Power and signal cables enter a servo motor through this box. Datum: centre of its underside, x to the motor's rear, z up, mm.

- Below: a flat pad 70 x 113 centred at x = 39, with blind M6 threads at x = 19 and 59, y = ±44. Bushes come up at (27, 0), 28 across, and at (33, 27) and (59, 25), 13 across. Elsewhere the motor's top is 1 to 2 below the box, 2 at its front.
- Front wall: a Pg36 gland with hexagons 56 over corners, and an M23 socket with a 28 square flange, a 20 hole and four M3 screws 22 apart.
- Above: a lid 160 square, M6 screws at ±70.
- Inside: a terminal board on M5 screws at (-21, ±43), a bracket on M5 at (-2, 58), an M6 earth screw. The tallest fitting stands 38 above its boss.
- IP65, walls up to 100 °C. 400 a year.

Threads, bosses and pillars all grow out of one A356 casting, poured in sand rim down over a core and milled from three sides.

The walls are 6 mm. The front wall is thickened to 8.5 mm behind the two entries, for the Pg36 thread and the blind M3 holes. Both entries sit 36 mm up, so the gland's hexagons, 28 mm in radius, stay 10 mm above the motor's top. Their seats are milled flat, because the wall has a degree of draft.

The floor is 7.5 mm thick. A groove in its underside, 4 mm wide and 1.6 mm deep, takes a gasket that surrounds all screws and wire holes, so the blind M6 threads need no seals of their own. The lid's screws go into corner pillars outside the room.

The bosses end 16 mm up. With the 38 mm fitting that makes 54 mm, inside a height of 70.

The part in build123d (millimetres):

```python
"""Terminal box."""

import functools
import math
from build123d import *

DRAFT = 1  # degrees, on the castings
LEAN = math.tan(math.radians(DRAFT))
STOCK = 2.5  # left on cast faces that are machined
CAST_R = 3  # inside corners of castings
HOUSING_END = 445
M6_HOLE = (13.5, 16.5)
BELL_L = 70
PAD_W = 116
BOX_AT = 441
BOX = 160
BOX_H = 70
BOX_R = 8
SEAM = 0.7
BOX_WALL = 6
BOX_FLOOR = 7.5
SPOT = 1.5
LID_SCREWS = 140
PILLAR_R = 8
SEAL_GROOVE_W = 4
SEAL_GROOVE = 1.6
ENTRY_Z, ENTRY_SEAT = 36, 77.5  # above the box's underside; the seats on its front wall
GLAND_Y = -38
GLAND_SEAT_D = 57
PG36 = 47
FRONT_WALL = 8.5  # under the seats
SOCKET_Y = 40
SOCKET_FLANGE = 28
SOCKET_SCREWS = 22
SOCKET_HOLE = 20
SOCKET_SEAT, SOCKET_SEAT_R = SOCKET_FLANGE + 4, 5
SOCKET_SCREW_HOLE = (5.8, 6.6)  # blind
FOOT_SCREWS = [(x - BOX_AT, y) for x in (460, 500) for y in (-44, 44)]
FOOT_SEAT_D = 14
LEAD_WAY, SIGNAL_WAY = (468 - BOX_AT, 0, 28), (500 - BOX_AT, 25, 13)  # x, y, diameter: for the phases; for the resolver
THERMOSTAT_WAY = (474 - BOX_AT, 27, SIGNAL_WAY[2])
SIGNAL_WAYS = [SIGNAL_WAY, THERMOSTAT_WAY]
WAY_PLAY = 0.5
BOARD_X, BOARD_SCREWS, BOSS_D, BOSS_TOP, BOSS_HOLE, EARTH_AT = -21, 86, 16, 16, (11, 13), (39, -44)
BRACKET_AT = (-2, 58)
TAP_DRILL = {3: 2.5, 4: 3.3, 5: 4.2, 6: 5, 8: 6.8, 10: 8.5, 12: 10.5}
CLEAR = {3: 3.4, 4: 4.5, 5: 5.5, 6: 6.6, 8: 9, 10: 11}
BELOW = (Align.CENTER, Align.CENTER, Align.MAX)
ABOVE = (Align.CENTER, Align.CENTER, Align.MIN)


def grid(x, y):
    return [(a * x / 2, b * y / 2) for a, b in ((1, 1), (-1, 1), (-1, -1), (1, -1))]


def fourfold(corners):
    """A quarter of an outline, repeated round the axis."""
    out = []
    for _ in range(4):
        out += corners
        corners = [(-y, x, *r) for x, y, *r in corners]
    return out


LID_HOLES = grid(LID_SCREWS, LID_SCREWS)
SOCKET_HOLES = [(SOCKET_Y + y, ENTRY_Z + z) for y, z in grid(SOCKET_SCREWS, SOCKET_SCREWS)]
BOARD_HOLES = [(BOARD_X, side * BOARD_SCREWS / 2) for side in (-1, 1)]
M5_BOSSES = [*BOARD_HOLES, BRACKET_AT]


def sketch_of(corners, plane=Plane.XZ):
    radii = [c[2] if len(c) > 2 else 0 for c in corners]
    with BuildSketch(plane) as sketch:
        with BuildLine():
            if any(radii):
                FilletPolyline([c[:2] for c in corners], radius=radii, close=True)
            else:
                Polyline([c[:2] for c in corners], close=True)
        make_face()
    return sketch.sketch


def tapped(d, thread, drill):
    """A blind tapped hole, from z = 0 down."""
    r = TAP_DRILL[d] / 2
    with BuildPart() as hole:
        revolve(sketch_of([(0, 3), (d / 2, 3), (d / 2, -thread), (r, -thread), (r, -drill), (0, -drill - 0.36 * r)]), Axis.Z)
    return hole.part


def box_room(inset=0.0):
    """The inside of the box at its rim, round the four pillars."""
    wall, pillar = BOX / 2 - BOX_WALL - inset, LID_SCREWS / 2 - PILLAR_R - inset
    return fourfold([(wall, pillar, CAST_R + 1), (pillar, pillar, PILLAR_R - 2), (pillar, wall, CAST_R + 1)])


def grown(corners, by):
    """A right-angled outline that runs counter-clockwise, moved outward."""
    out = []
    for a, b, c in zip(corners[-1:] + corners, corners, corners[1:] + corners[:1]):
        u, v = ((Vector(q[:2]) - Vector(p[:2])).normalized() for p, q in ((a, b), (b, c)))
        out.append((b[0] + by * (u.Y + v.Y), b[1] - by * (u.X + v.X), b[2] + by * u.cross(v).Z))
    return out


def frame(line, inside, outside, high):
    with BuildPart() as band:
        extrude(sketch_of(grown(line, outside), Plane.XY), high, dir=(0, 0, 1))
        extrude(sketch_of(grown(line, inside), Plane.XY), high, dir=(0, 0, 1), mode=Mode.SUBTRACT)
    return band.part


def seal_groove(line):
    return frame(line, 0, SEAL_GROOVE_W, SEAL_GROOVE)


PAD_X = HOUSING_END + BELL_L / 2 - BOX_AT
FOOT_SEAL = [(PAD_X + x, y, 4) for x, y in grid(BELL_L - 12, PAD_W - 14)]


@functools.cache
def box_casting():
    top = BOX_H + STOCK
    with BuildPart() as casting:
        with BuildSketch(Plane.XY.offset(top)):
            RectangleRounded(BOX + 2 * STOCK * LEAN, BOX + 2 * STOCK * LEAN, BOX_R)
        extrude(amount=-top - STOCK, taper=DRAFT)
        with BuildPart(mode=Mode.SUBTRACT) as room:
            extrude(sketch_of(box_room(), Plane.XY.offset(top)), top - BOX_FLOOR, dir=(0, 0, -1), taper=DRAFT)
            fillet(room.faces().sort_by(Axis.Z)[0].edges(), CAST_R - 0.5)
        wall, pad, crest = BOX_WALL / 2 - BOX / 2, FRONT_WALL - ENTRY_SEAT, ENTRY_Z + PG36 / 2 + 3
        thickened = [(wall, BOX_FLOOR - 1), (pad + 2 * CAST_R, BOX_FLOOR - 1), (pad + 2 * CAST_R, BOX_FLOOR), (pad + 0.5, BOX_FLOOR, CAST_R), (pad - 0.5, crest, CAST_R),
                     (BOX_WALL - BOX / 2 + 0.2, crest + 3, CAST_R), (BOX_WALL - BOX / 2 - 0.3, crest + 7), (wall, crest + 7)]
        extrude(sketch_of(thickened), LID_SCREWS / 2, both=True)  # the front wall, for the threads of gland and socket
        boss = [(0, BOX_FLOOR - 1), (BOSS_D, BOX_FLOOR - 1), (BOSS_D, BOX_FLOOR), (BOSS_D / 2 + 0.5, BOX_FLOOR, CAST_R - 0.5), (BOSS_D / 2, BOSS_TOP + STOCK), (0, BOSS_TOP + STOCK)]
        with Locations(*M5_BOSSES, EARTH_AT):
            add(revolve(sketch_of(boss), Axis.Z, mode=Mode.PRIVATE))
    return casting.part


def on_front_wall(y, z):
    """A place on the seats of the box's front wall, looking out."""
    return Location(Plane((-ENTRY_SEAT, y, z), x_dir=(0, -1, 0), z_dir=(-1, 0, 0)))


with BuildPart() as box:
    add(box_casting())
    Box(BOX + 10, BOX + 10, BOX_H, align=ABOVE, mode=Mode.INTERSECT)
    chamfer(box.faces().sort_by(Axis.Z)[-1].outer_wire().edges(), SEAM)
    with Locations(*((*p, BOX_H) for p in LID_HOLES)):
        add(tapped(6, *M6_HOLE), mode=Mode.SUBTRACT)
    for holes, d in ((M5_BOSSES, 5), ([EARTH_AT], 6)):
        with Locations(*((*p, BOSS_TOP) for p in holes)):
            Cylinder(BOSS_D / 2 + 1, STOCK + 1, align=ABOVE, mode=Mode.SUBTRACT)
            add(tapped(d, *BOSS_HOLE), mode=Mode.SUBTRACT)
    with Locations(*((*p, BOX_FLOOR + 1) for p in FOOT_SCREWS)):
        CounterBoreHole(CLEAR[6] / 2, FOOT_SEAT_D / 2, SPOT + 1, BOX_FLOOR + 1)
    for x, y, d in (LEAD_WAY, *SIGNAL_WAYS):
        with Locations((x, y, BOX_FLOOR + 1)):
            Hole((d + WAY_PLAY) / 2, BOX_FLOOR + 1)
    add(seal_groove(FOOT_SEAL), mode=Mode.SUBTRACT)
    with Locations(on_front_wall(GLAND_Y, ENTRY_Z)):
        Cylinder(GLAND_SEAT_D / 2, 3, align=ABOVE, mode=Mode.SUBTRACT)
        Cylinder(PG36 / 2, FRONT_WALL + 2, align=BELOW, mode=Mode.SUBTRACT)
    with BuildSketch(on_front_wall(SOCKET_Y, ENTRY_Z)):
        RectangleRounded(SOCKET_SEAT, SOCKET_SEAT, SOCKET_SEAT_R)
    extrude(amount=3, mode=Mode.SUBTRACT)
    with Locations(on_front_wall(SOCKET_Y, ENTRY_Z)):
        Cylinder(SOCKET_HOLE / 2, FRONT_WALL + 2, align=BELOW, mode=Mode.SUBTRACT)
    with Locations(*(on_front_wall(*p) for p in SOCKET_HOLES)):
        add(tapped(3, *SOCKET_SCREW_HOLE), mode=Mode.SUBTRACT)

result = box.part
```
